- Front cover of a robot finger's first phalanx, and backing for its rubber pad. Datum: base joint axis along x, y to the pad, z to the tip.
- Frame behind: a stem 8 mm wide, front face y 1.3, with clearance holes at z 15.5 and 22.5 for 2.2 mm tapping screws that end in the rear cover.
- The rear cover's sides stand at x ±9.3 inside and end at y 4.8; round the joint's front they reach 9.7 mm from the axis.
- Pad: 19 × 17 mm, bonded on at y 4.8, z 11.6 to 28.6, pressed with up to 110 N.
- The lid must also hide the joint's front. Fixed parts there reach 8.6 mm from the axis. Outside it, a fixed corner stands at (6.3, −9.7), and a wall at y −7.3 below the joint.
- The phalanx closes by 90°.
- 600 a year, indoors.

Flat plate and curved hood in one thin piece, 600 times a year, suits sintered PA12: no mould, and the hood can be 0.8 mm thin.

The hood's inner radius is 8.9 mm, 0.3 outside the fixed parts of the joint, and its outer radius is 9.7. It ends 35° below the y axis. After 90° of closing, that edge has swung under the joint and still stands more than 1 mm from the wall behind.

The pad's 110 N shouldn't bend the 1.1 mm front wall, so a block 6.8 mm wide behind it bears straight on the frame's stem. Two ribs reach 2 mm past the stem's front face, with 0.1 mm of play on each side, and centre the lid.

The screw heads sink into 4.5 mm counterbores, 2.3 deep, so the pad lies flat over them. The lid is 18.2 mm wide and leaves 0.2 mm to the rear cover on each side.

The part in build123d (millimetres):

```python
"""Proximal lid."""

import math
from build123d import *

CLEAR = {1.4: 1.6, 1.6: 1.8, 2: 2.2, 2.2: 2.4, 3: 3.4}
PAN_HEAD = {1.4: (2.7, 1.2), 1.6: (2.5, 0.6), 2: (4, 1.6), 2.2: (4.2, 1.8), 3: (5.7, 1.65)}
FRAME_HALF = 4
STEM_FRONT = 1.3
SHELL_SCREWS, SHELL_SCREW_SEAT = (15.5, 22.5), 2.5
SKIN = 1.1
PROXIMAL_HALF = 10.4
PROXIMAL_FRONT, PROXIMAL_SHOULDER, HOOD_R, HOOD_T, HOOD_END = 4.8, 28.6, 9.7, 0.8, -35
UP = (Align.CENTER, Align.CENTER, Align.MIN)


def polar(radius, angle, about=(0, 0)):
    return about[0] + radius * math.cos(math.radians(angle)), about[1] + radius * math.sin(math.radians(angle))


def slab(x, y, z, mode=Mode.ADD):
    """A box between two values on each axis, in the part being built."""
    with Locations((min(x), min(y), min(z))):
        return Box(abs(x[1] - x[0]), abs(y[1] - y[0]), abs(z[1] - z[0]), align=Align.MIN, mode=mode)


def facing(point, way):
    return Location(Plane(point, z_dir=way))


def bore(point, way, d, depth, lead=0.0, pointed=False):
    """A hole from point along way in the part being built, with a lead-in and a drill's point if asked."""
    with Locations(facing(point, way)):
        Cylinder(d / 2, depth, align=UP, mode=Mode.SUBTRACT)
        if lead:
            Cone(d / 2 + lead, d / 2, lead, align=UP, mode=Mode.SUBTRACT)
        if pointed:
            with Locations((0, 0, depth)):
                Cone(d / 2, 0, 0.3 * d, align=UP, mode=Mode.SUBTRACT)


half, inner = PROXIMAL_HALF - SKIN - 0.2, HOOD_R - HOOD_T
behind = PROXIMAL_FRONT - SKIN
with BuildPart() as lid:
    with BuildSketch(Plane.YZ):
        with BuildLine():
            brow, lip = (PROXIMAL_FRONT, math.sqrt(HOOD_R**2 - PROXIMAL_FRONT**2)), (behind, math.sqrt(inner**2 - behind**2))
            RadiusArc(brow, polar(HOOD_R, HOOD_END), HOOD_R)
            Line(polar(HOOD_R, HOOD_END), polar(inner, HOOD_END))
            RadiusArc(polar(inner, HOOD_END), lip, -inner)
            Polyline(lip, (behind, PROXIMAL_SHOULDER), (PROXIMAL_FRONT, PROXIMAL_SHOULDER), brow)
        make_face()
    extrude(amount=half, both=True)
    slab((-3.4, 3.4), (STEM_FRONT, behind), (SHELL_SCREWS[0] - 3.2, SHELL_SCREWS[1] + 2.5))
    for side in (-1, 1):  # ribs that centre the lid on the frame
        slab((side * (FRAME_HALF + 0.1), side * (FRAME_HALF + 1.3)), (STEM_FRONT - 2, behind), (SHELL_SCREWS[0] - 1, SHELL_SCREWS[1]))
    for z in SHELL_SCREWS:
        bore((0, PROXIMAL_FRONT, z), (0, -1, 0), CLEAR[2.2], 5)
        bore((0, PROXIMAL_FRONT, z), (0, -1, 0), PAN_HEAD[2.2][0] + 0.3, PROXIMAL_FRONT - SHELL_SCREW_SEAT)

result = lid.part
```
